On a robot's cast base, a steel strap lies under the rubber stop of the swing axis. One end of it rests on a raised pad; the other end needs a support.

- The support stands on a flat, round seat of 44 mm, 20 mm below the pad's face. The strap must lie level.
- The strap is 4.76 thick and 36 wide, with a 9 mm hole whose centre is 20 from its end.
- One M8 screw passes down through strap and support into the casting and clamps with about 20 kN.
- The screw must not bend the strap.
- Indoors, with oil mist. 300 a year.

The job is to carry a screw's clamp force across a 20 mm step, so a plain thick ring does it. I turn it from mild steel bar, 20 long and 40 across, with a 9 mm hole for the M8.

The diameter follows the strap: 40 covers its 36 width, and the radius of 20 ends where the strap ends, so only the corners of that end hang free. It also stays inside the 44 mm seat. The ring's area is π/4 × (40² − 9²) = 1,190 mm², so 20 kN presses it with 17 MPa, which is little for S235.

Both ends are faced square, because they set the strap's level. All edges get a 0.6 chamfer. Blackening is enough against oil mist indoors.

The part in FreeCAD (millimetres):

```python
"""Stop post."""

import FreeCAD as App
import Part
from FreeCAD import Vector

LEAD_IN = 0.6  # chamfer at seats, spigots and shaft ends
CLEARANCE = {3: 3.4, 4: 4.5, 5: 5.5, 6: 6.6, 8: 9, 10: 11, 12: 13.5, 16: 18}
POST_D = 40
POST_HIGH = 20

post = Part.makeCylinder(POST_D / 2, POST_HIGH)
bore = Part.makeCylinder(CLEARANCE[8] / 2, POST_HIGH + 2, Vector(0, 0, -1))
post = post.cut(bore)

# a lead-in at each end of the post and of its bore
rims = [e for e in post.Edges if isinstance(e.Curve, Part.Circle)]
result = post.makeChamfer(LEAD_IN, rims)
Part.show(result)
```
